Stops the exhaust of a power supply's fan from leaking back in round the mains inlet. Datum: case's left side (x), underside (z).

- Gap to close: from the fan's side at x 44.3 to the right wall at x 85.6, floor z 0.8 to cover z 37.7.
- It can rest on the inlet's flat back, 19.8 x 27.3, centred x 66.4, z 19. Three tags, two of them live, stand 6 out of it within x 62.4 to 70.4, z 11.6 to 26.4. 10 is free behind the inlet.
- A latch leaf on the right wall, z 10.5 to 27.5, inner face x 84.8, swings in by up to 3.3 and must not be blocked.
- A cover flange takes x 84.75 outward above z 28.
- An earth terminal passes below z 4.4, x 48.5 to 51.5. The sloping boss under it reaches, at the inlet's back, x 55.7 on the floor and z 2.7 at x 53.
- A 2.8 lead sleeve runs along the fan's side at z 31 and needs holding.
- Insulating and flame-retardant. 300,000 a year.

Sponge closes an uneven gap without tight tolerances and gives way to moving parts. This is a V0 closed-cell neoprene sponge, 5 thick, self-adhesive and cut on a steel-rule die.

The outline fills the gap, but for 1.8 beside the latch and a little round the earth terminal. In a sponge cut to the gap's own size nothing would be squeezed, and an edge cut 0.5 short would leak through 0.5. So the edges at the fan, the floor, the cover and the wall each stand 1 past the gap, and one cut 0.5 short is still squeezed by 0.5. The fan comes down past its edge, but its corners, rounded by 4, press the sponge aside. The inlet is lowered with the sponge on it, and the sponge's lower corner stands 1.8 past the latch leaf's inner face and can catch on the leaf, so it is pressed in by hand until it springs out below the leaf. The cover's flange comes down from above and would catch a sponge that stood out under it, so the edge there slopes, from no extra at the top to 1 at z 28. If that edge is cut 0.5 short, its upper half still leaks, through about 1.3 mm2. A 13 x 20 window clears the tags by about 2.5 all round and leaves a rim of 3.4 or more on the inlet's back for the adhesive. The inlet itself shuts the window.

At the latch the edge steps back to x 83. The leaf runs free for 1.8, then dents the sponge by up to 1.5, so it is never stopped. The slit beside the leaf, 1.8 x 18 or 32 mm2, stays open. Above it comes the sloped edge at the cover's flange.

The lower corner is cut to x 53 and z 4.5 for the earth terminal. The foot of its boss runs on past the cut, and the sponge gives way to it. Of the cut's 8.7 x 3.7, or 32 mm2, the boss fills 18 and the terminal 2, so about 12 stays open. A notch at z 31, 2.8 high and 2.8 deep from the fan's side, holds the sleeve against the fan. Corners are rounded by 0.8 for the die.

The part in FreeCAD (millimetres):

```python
"""Fan baffle. From the fan's side to the right wall; the inlet's back shuts the window round its tags.

Drawn flat: X is the case's x, Y is the case's z, and the top face is the one that sticks to the inlet.
"""

import FreeCAD as App
import Part
from FreeCAD import Vector

W = 86.4
H = 38.5
T = 0.8
INSET = T + 0.05
FAN_X = 24.3
FAN = 40
LAMP = (47.9, 31)
INLET_X = 66.4
INLET_Z = 19
LATCH_Z = 19
LATCH_W = 17
LATCH_GAP = (LATCH_Z - LATCH_W / 2 - 0.5, LATCH_Z + LATCH_W / 2 + 0.5)
LAMP_LOOM = (59.8, 32.6, 2.8)
BAFFLE_T, BAFFLE_WINDOW, BAFFLE_EARTH = 5, (13, 20), (53, 4.5)  # clear of the inlet's tags and the earth tag
BAFFLE_LATCH_X = 83
BAFFLE_SQUEEZE = 1  # the free sponge stands this far past the gap
FAN_RIGHT = FAN_X + FAN / 2


def around(centre, size):
    return centre - size / 2, centre + size / 2


def patch(u, v):
    """A rectangle between two ranges, as thick as the baffle."""
    return Part.makeBox(u[1] - u[0], v[1] - v[0], BAFFLE_T, Vector(u[0], v[0], 0))


# The edge at the cover's flange slopes, so that the flange doesn't catch it on the way down
flange_x, top, beyond = W - INSET - T, H - T + BAFFLE_SQUEEZE, W + BAFFLE_SQUEEZE
flange_outline = Part.makePolygon([
    Vector(flange_x, top, 0),
    Vector(flange_x + BAFFLE_SQUEEZE, LATCH_GAP[1], 0),
    Vector(beyond, LATCH_GAP[1], 0),
    Vector(beyond, top, 0),
    Vector(flange_x, top, 0),
])
flange_room = Part.Face(flange_outline).extrude(Vector(0, 0, BAFFLE_T))

baffle = patch((FAN_RIGHT - BAFFLE_SQUEEZE, W - T + BAFFLE_SQUEEZE), (T - BAFFLE_SQUEEZE, top))
baffle = baffle.cut(patch((BAFFLE_LATCH_X, beyond), LATCH_GAP))
baffle = baffle.cut(flange_room)
baffle = baffle.cut(patch((0, BAFFLE_EARTH[0]), (-BAFFLE_SQUEEZE, BAFFLE_EARTH[1])))
baffle = baffle.cut(patch((0, FAN_RIGHT + LAMP_LOOM[2]), around(LAMP[1], LAMP_LOOM[2])))  # holds the lamp's sleeve to the fan
baffle = baffle.cut(patch(around(INLET_X, BAFFLE_WINDOW[0]), around(INLET_Z, BAFFLE_WINDOW[1])))
baffle = baffle.removeSplitter()
upright = [e for e in baffle.Edges if e.BoundBox.ZLength > BAFFLE_T / 2]
baffle = baffle.makeFillet(0.8, upright)

result = baffle
Part.show(result)
```
